Two of these scrub the pool floor under each robot, so 60,000 a year. The mat is the soft, replaceable outside of a brush half. It loosens dirt from tile, liner or concrete without scratching, in chlorinated water.

From the brush axis, the pool floor is 47.8 mm away and the nearest fixed roof 50 mm. The brush turns at 122 rpm while the robot drives at 13 m/min. No clutch guards the brush: the motor turns it with about 1.3 N·m at its rated torque, and a jam can bring up to 1.9 N·m.

Two stiff cores enter from the ends and meet in the middle. Their tubes taper from 55.8 mm outside at the flange to 54.3 mm at the inner end; their flanges are 64 mm across, with 138 mm between flanges. Each tube has three slots at 120°, 4.5 mm wide at the open inner end and 3.2 mm at the closed one, which lies 6 mm from the flange. Both cores must line up with each other through the mat, because one straight shaft passes them.

EPDM stands chlorine and stays soft, and a moulded sleeve with fins needs no bristles to be set.

The sleeve is 55 mm inside, so the cores stretch it and it grips over the first 37 mm from each flange; further in, the tapered tubes lie up to 0.3 mm clear of it all round. Its wall is 3 mm. Three keys, 3 mm wide, run inside from 8 mm off each end. They lie in the slots of both cores, line them up and carry the torque. At 1.9 N·m each key takes about 24 N, which is under 0.1 MPa of shear.

Twenty fins reach a radius of 48 mm. That overlaps the floor by 0.2 mm and leaves 2 mm to the roof, so wear will soon reduce the contact; longer fins would come close to rubbing above. Tips move at 37 m/min, nearly three times the driving speed, so they wipe.

Each fin tapers from about 1.6 to 1.0 mm and is slit into six tabs of 22 mm, which bend one by one over joints and steps. The tabs also suit the mould: four jaws draw outward, and the soft tabs slip out lengthwise.

The part in CadQuery (millimetres):

```python
"""Brush mat."""

import cadquery as cq

BRUSH_R = 48
BRUSH_LENGTH = 138
FINS = 20
FIN = 1.3
TABS = 6
SLIT = 1.2
MAT_R = 30.5
MAT_WALL = 3
MAT_KEYS = 3
MAT_KEY = 3


def make_brush_mat():
    """A sleeve of soft rubber, with one fin on +x."""
    tab = (BRUSH_LENGTH - (TABS - 1) * SLIT) / TABS
    root, tip = (FIN + 0.3) / 2, (FIN - 0.3) / 2
    fin = (
        cq.Workplane("XY")
        .polyline([(MAT_R - 1, -root), (BRUSH_R, -tip), (BRUSH_R, tip), (MAT_R - 1, root)])
        .close()
        .extrude(tab)
        .val()
    )
    ring = cq.Workplane("XY").polarArray(0, 0, 360, FINS).eachpoint(lambda loc: fin.moved(loc))
    fins = cq.Workplane("XY")
    for k in range(TABS):
        fins = fins.add(ring.translate((0, 0, k * (tab + SLIT))))

    keys = (
        cq.Workplane("XY", origin=(0, 0, 8))
        .polarArray(MAT_R - MAT_WALL - 0.5, 0, 360, MAT_KEYS)
        .rect(3, MAT_KEY)
        .extrude(BRUSH_LENGTH - 16)
    )
    return (
        cq.Workplane("XY")
        .circle(MAT_R)
        .circle(MAT_R - MAT_WALL)
        .extrude(BRUSH_LENGTH)
        .union(fins.add(keys))
    )


result = make_brush_mat()
```
